- Job: the middle length of an underwater vehicle's tail hull, between a bulkhead and a tail cone. 120 a year.
- Datum: its front end, with clock angles from the top, growing toward port. Length 162 mm.
- Outside: 150 mm diameter to 135 mm, then a 400 mm arc down to 148.2 mm at the rear end.
- Front neighbour: a spigot of nominal 145.2 mm for 10 mm, then 144 mm to 26 mm, with O-rings at 15.5 and 21 mm. Eight radial M3 screws at 7 mm, every 45° from 0°.
- Rear neighbour: a spigot of nominal 132 mm, 15 mm long, with O-rings 4.5 and 10 mm from the rear end. Eight axial M3 screws on a 140 mm circle, from 22.5°, reach 6 mm in. A 3 mm dowel on the same circle at 45° sets the clocking.
- Cable loops inside need 125 mm clear.
- Sea water at 3.0 MPa outside, air inside.
- Both joints are opened for service against the grip of their O-rings.

External pressure sets the wall. With a 144 mm bore it is 3 mm, and 3.0 × 75 / 3 gives 75 MPa, well inside what 6061-T6 bears. Buckling leaves room too: with the ends held round by the bulkhead and the thick rear ring, 2.42 E (t/D)^2.5 / ((1 − ν²)^0.75 (L/D − 0.45 √(t/D))) gives collapse at about 10 MPa, over three times the load (E 69 GPa, ν 0.33, t 3, D 147, L 162 mm). It is turned from tube and hard anodised all over, seal bores included.

The bore steps out to 145.2 mm at the front, so the bulkhead's O-rings pass the countersunk screw holes without being squeezed over their edges. At the rear the wall thickens inward to a 132 mm bore. That gives room for blind M3 holes, 9 mm deep, outside the seals, and for the pressed dowel.

Ramps lead each O-ring into its bore. Two notches in each end, 12 mm wide and 2 mm deep, take a pair of levers, since two O-rings hold each joint tightly. They lie outside the seals.

CAD program (FreeCAD, mm):

```python
"""Barrel. Z points aft, X to clock 0 and Y to port; the front end lies at z = 3."""

import math
import FreeCAD as App
import Part
from FreeCAD import Vector

HULL_R = 75
CYLINDER_END = 138
HULL_ARCS = [(400, 11), (900, 15.5)]  # radius, and the slope at which it ends; the last slope runs on as a cone
BARREL_FRONT = 3
CONE_FRONT = 165
EDGE = 0.2  # the outer edge of the rear end is broken by this much, for hands
PITCH = {2.5: 0.45, 3: 0.5, 4: 0.7, 8: 1, 12.7: 1.27, 32: 1}
CLEARANCE = {2.5: 2.9, 3: 3.4, 4: 4.5}
SUNK_HEAD = {2.5: 5.6, 3: 6.72}  # ISO 10642
DOWEL_D = 3
DOWEL_DEPTH = 4.5
PRESS = 0.03  # off the diameter of a hole that a pin is pressed into
BARREL_BORE_R = 72
MOUTH_R = 72.6
MOUTH_END = 13
FRONT_SCREWS, FRONT_CLOCKS = 10, range(0, 360, 45)
CONE_SCREW_R, CONE_CLOCKS = 70, [22.5 + 45 * k for k in range(8)]
CONE_SPIGOT_R = 66
DOWEL_CLOCK = 45
PRY_W, PRY_DEPTH, PRY_FLOOR, PRY_CLOCKS = 12, 2, 70, (190, 350)  # notches for two levers in each end of the barrel


def hull_knots():
    """Ends of the hull's arcs: radius, station, arc radius, and the arc's centre."""
    r, x, slope, knots = HULL_R, CYLINDER_END, 0, []
    for arc, end in HULL_ARCS:
        centre = (r - arc * math.cos(slope), x - arc * math.sin(slope))
        slope = math.radians(end)
        r, x = centre[0] + arc * math.cos(slope), centre[1] + arc * math.sin(slope)
        knots.append((r, x, arc, centre))
    return knots


def hull_r(x):
    if x <= CYLINDER_END:
        return HULL_R
    for r, end, arc, centre in hull_knots():
        if x <= end:
            return centre[0] + math.sqrt(arc**2 - (x - centre[1]) ** 2)
    return r - (x - end) * math.tan(math.radians(HULL_ARCS[-1][1]))


def hull_line(front, back):
    """The hull's profile between two stations."""
    ends = [(CYLINDER_END, None), *((x, arc) for _, x, arc, _ in hull_knots()), (math.inf, None)]
    line = [(hull_r(front), front)]
    for x, arc in ends:
        if x > front:
            x = min(x, back)
            line.append((hull_r(x), x, arc) if arc else (hull_r(x), x))
            if x == back:
                return line


def polar(r, clock):
    return r * math.cos(math.radians(clock)), r * math.sin(math.radians(clock))


BARREL_OUT = [(HULL_R - 0.3, BARREL_FRONT), *hull_line(BARREL_FRONT + 0.3, CONE_FRONT - EDGE), (hull_r(CONE_FRONT) - EDGE, CONE_FRONT)]
BARREL_IN = [(MOUTH_R + 0.3, BARREL_FRONT), (MOUTH_R, BARREL_FRONT + 0.8), (MOUTH_R, MOUTH_END + 0.5), (BARREL_BORE_R, MOUTH_END + 2.5), (BARREL_BORE_R, 146), (CONE_SPIGOT_R, 151),
             (CONE_SPIGOT_R, CONE_FRONT - 1.6), (CONE_SPIGOT_R + 0.6, CONE_FRONT)]


def section(outside, inside):
    """The half section between two profiles."""
    loop = [*outside, *inside[::-1], outside[0]]
    edges = []
    for a, b in zip(loop, loop[1:]):
        start, end = Vector(a[0], 0, a[1]), Vector(b[0], 0, b[1])
        if len(b) > 2:
            x = (a[1] + b[1]) / 2
            edges.append(Part.Arc(start, Vector(hull_r(x), 0, x), end).toShape())
        else:
            edges.append(Part.LineSegment(start, end).toShape())
    return Part.Face(Part.Wire(edges))


def sink(place, d, depth, above=0):
    """A flat-bottomed hole down from a place."""
    top, up = place
    return Part.makeCylinder(d / 2, depth + above, top - up * depth, up)


def tapped(place, size, thread, depth):
    return sink(place, size, thread, 0.2).fuse(sink(place, size - PITCH[size], depth))


def countersunk(place, size, depth, above=0.5):
    top, up = place
    cone = SUNK_HEAD[size] / 2 - CLEARANCE[size] / 2
    head = Part.makeCone(CLEARANCE[size] / 2, SUNK_HEAD[size] / 2 + above, cone + above, top - up * cone, up)
    return sink(place, CLEARANCE[size], depth).fuse(head)


def axial(r, clocks, z):
    """Places on a bolt circle, looking aft."""
    return [(Vector(*polar(r, a), z), Vector(0, 0, 1)) for a in clocks]


def radial(r, clocks, z):
    """Places round the hull, looking outward."""
    return [(Vector(*polar(r, a), z), Vector(*polar(1, a), 0)) for a in clocks]


def pry_notch(clock, z):
    """A slot across the end at z, open outward from the notch's floor."""
    y = PRY_W / 2 - PRY_DEPTH
    a, b = Vector(PRY_FLOOR, -y, z + PRY_DEPTH), Vector(PRY_FLOOR, y, z + PRY_DEPTH)
    c, d = Vector(PRY_FLOOR, y, z - PRY_DEPTH), Vector(PRY_FLOOR, -y, z - PRY_DEPTH)
    slot = Part.Wire([
        Part.LineSegment(a, b).toShape(),
        Part.Arc(b, Vector(PRY_FLOOR, PRY_W / 2, z), c).toShape(),
        Part.LineSegment(c, d).toShape(),
        Part.Arc(d, Vector(PRY_FLOOR, -PRY_W / 2, z), a).toShape(),
    ])
    notch = Part.Face(slot).extrude(Vector(10, 0, 0))
    notch.rotate(Vector(0, 0, 0), Vector(0, 0, 1), clock)
    return notch


SCREW_TOP = HULL_R - 0.1
THREAD, DRILLED = 7, 9  # under the screws of the hull's joints

part = section(BARREL_OUT, BARREL_IN).revolve(Vector(0, 0, 0), Vector(0, 0, 1), 360)
part = part.cut([countersunk(p, 3, 4) for p in radial(SCREW_TOP, FRONT_CLOCKS, FRONT_SCREWS)])
part = part.cut([tapped(p, 3, THREAD, DRILLED) for p in axial(CONE_SCREW_R, CONE_CLOCKS, CONE_FRONT)])
part = part.cut([sink(p, DOWEL_D - PRESS, DOWEL_DEPTH) for p in axial(CONE_SCREW_R, [DOWEL_CLOCK], CONE_FRONT)])
part = part.cut([pry_notch(a, z) for z in (BARREL_FRONT, CONE_FRONT) for a in PRY_CLOCKS])

result = part
Part.show(result)
```
